- Stops a spring-thrown contact carrier at both ends of its 12 mm stroke in a transfer switch.
- Datum: the middle of a fixed post, 14 long in the direction of travel, 8 wide and 9 high, on a flat floor. A ceiling lies 10 above the floor.
- The carrier has two pegs, one on each side of the post. Their inner faces are 38 apart and 10 wide, and begin 0.6 above the floor. At each end of the stroke one of them strikes.
- Hardest blow: 1.2 J, an estimate to be tested. The carrier may overrun by 1.7 at most.
- Flat links slide past, with a window 15 wide round the post.
- Enclosed, in rooms up to 40 °C. Each switch has two: 6,000 a year.

One block between the pegs can stop both directions. Its length follows from the stroke: 38 - 12 = 26 mm. It is a rectangular ring that slips over the post, so it needs no fastener; at 9.5 high it stands 0.5 under the ceiling, which keeps it on.

The ends do the work. Between post and peg lie (26 - 14) / 2 = 6 mm of polyurethane, about 95 Shore A. I expect the hardest blow to press a ring 14 wide by 1.5, a quarter of its thickness. This one is 12 wide. The peg still presses its full 10; even if the stiffness fell with the whole width, the blow would press the ring by 1.5 / √(12 / 14) = 1.62, inside the 1.7 allowed. If the force rises evenly, it peaks at 2 x 1.2 / 0.00162 = 1.5 kN. That leaves little for a soft grade: one a tenth softer would give 1.62 / √0.9 = 1.71 and use up the overrun. So the blow must be tested on this ring, in the softest polyurethane that the order lets through.

The sides only join the ends, so 2 mm is enough. That makes the ring 12 wide, 1.5 clear of the links' window at each side while nothing presses it. Its outer corners are rounded to 1, which leaves the end flat over the peg's whole width. A rectangular ring cannot be cut from round tube, so it is transfer moulded.

The hardest blow needs that room at the sides. Polyurethane keeps its volume: pressed by 1.5, an end of a ring 14 wide displaces 10 x 8.9 x 1.5 = 134 mm³, which over its top and sides, 6 x (14 + 2 x 9.5) = 198 mm², is a swell of about 0.7. It would rub on the links, 0.5 away. At 12 wide, pressed by 1.62, an end displaces 10 x 8.9 x 1.62 = 144 mm³. The ceiling stops its top after 0.5, which takes 6 x 12 x 0.5 = 36 mm³. The other 108 mm³ go to the sides, 2 x 6 x 9.5 = 114 mm², and swell each by about 0.95. Half as much again in the middle of the bulge makes 1.4, just inside the 1.5, so after the test the sides must be searched for marks of the links.

The model, in CadQuery:

```python
"""Carrier buffer. Sits on a post of the base between the carrier's pegs, and stops carrier and link at open and at shut"""

import cadquery as cq

CORNER_R = 1
PITCH = 26
TRAVEL = 12
PEG_X = PITCH
PEG_L = 14
CARRIER_BUFFER, CARRIER_BUFFER_H = (2 * PEG_X - PEG_L - TRAVEL, 12), 9.5  # polyurethane, 95 Shore A: the hardest blow, 1.2 J, presses it 1.62, with 1.5 kN; the width leaves its sides room to swell between the links
BUFFER_POST = (14, 8)


buffer = (
    cq.Workplane("XY")
    .rect(*CARRIER_BUFFER)
    .extrude(CARRIER_BUFFER_H)
    .edges("|Z")
    .fillet(CORNER_R)  # the end stays flat over the peg's width
)
post = (
    cq.Workplane("XY")
    .rect(*BUFFER_POST)
    .extrude(CARRIER_BUFFER_H)
    .edges("|Z")
    .fillet(CORNER_R)
)

result = buffer.cut(post)
```
